This bracket holds the fixed lower pivot of a lift arm on the base of a desk converter. There are two per unit, so 40,000 a year.

Everything is measured from the pivot's axis. The foot's inner face, an upright steel surface 30 mm high, is 15 mm away; its lower edge is 11 mm below the axis and the desk 16 mm below. The arm is a 15 mm square tube that ends 9 mm beyond the axis and swings between 9 and 45 degrees from level. It turns on a steel spacer 17 mm long, which an M5 bolt must clamp endways so that it stands still.

The front bracket takes about 190 N downwards, and the rear one up to 75 N upwards. Paint will add about 0.1 mm to each face.

A fork supports the bolt on both sides and can clamp the spacer. Its ears stand 17.2 mm apart, which is the spacer plus 0.1 mm of paint on each, so tightening the bolt closes almost no gap.

The arm's end corners sweep a radius of √(9² + 7.5²) = 11.7 mm. With a 2.5 mm web against the foot, 12.5 mm are free, so the arm clears by 0.8 mm before paint.

The ears are 17 mm wide and 25 mm deep, 10 mm past the axis, with 3 mm corners. They end 7.5 mm above the desk. The bolt holes are 5.5 mm. Bearing pressure is only 95 N / (5 × 2.5) = 8 MPa per ear, so soft DC01 will do. A progressive die makes the fork in one strip, and it is welded to the foot before coating.

CAD program (OpenSCAD, mm):

```openscad
/*
Base bracket, drawn lying on its side.

The web's outer face, which is welded to the foot, lies on z = 0, and the ears hang down from it.
The pivot's axis runs along y at z = -15. In use z is level and points to the foot, and x is upright.
*/

$fn = 96;

BASE_W = 620;
FOOT_W = 15;
RAIL_L = BASE_W - 2 * FOOT_W;
PIVOT_X = 280;
SPACER_L = 17;
PIVOT_HOLE = 5.5;
PLATE_T = 2.5;
BEND_R = 1.5;
COAT = 0.1; // room for the powder
FORK_W = SPACER_L + 2 * (COAT + PLATE_T); // over the pivot brackets
BASE_PIVOT = RAIL_L / 2 - PIVOT_X;
BASE_EAR = [8.5, 25, 3]; // half width, depth, corner radius
eps = 0.01;

// Rectangle standing on y = 0, with its two top corners rounded
module arch(width, height, r) {
    x = width / 2 - r;
    y = height - r;
    step = 360 / $fn;

    polygon(concat(
        [[-width / 2, 0], [width / 2, 0]],
        [for (a = [0 : step : 90]) [x + r * cos(a), y + r * sin(a)]],
        [for (a = [90 : step : 180]) [-x + r * cos(a), y + r * sin(a)]]
    ));
}

module channel(width, t, r, depth, length) {
    translate([-length / 2, 0, -depth])
        rotate([90, 0, 90])
            linear_extrude(length)
                difference() {
                    arch(width, depth, r + t);
                    translate([0, -eps])
                        arch(width - 2 * t, depth - t + eps, r);
                }
}

// Side view of the ears, extruded across the bracket
module ear_outline(width, x, depth, radius) {
    rotate([90, 0, 0])
        linear_extrude(width + 2 * eps, center = true)
            translate([0, eps])
                mirror([0, 1])
                    arch(2 * x, depth + eps, radius);
}

module base_bracket() {
    x = BASE_EAR[0];
    depth = BASE_EAR[1];
    radius = BASE_EAR[2];

    difference() {
        intersection() {
            channel(FORK_W, PLATE_T, BEND_R, depth + eps, 2 * (x + eps));
            ear_outline(FORK_W, x, depth, radius);
        }

        // pivot
        translate([0, 0, -BASE_PIVOT])
            rotate([90, 0, 0])
                cylinder(d = PIVOT_HOLE, h = 2 * FORK_W, center = true);
    }
}

base_bracket();
```
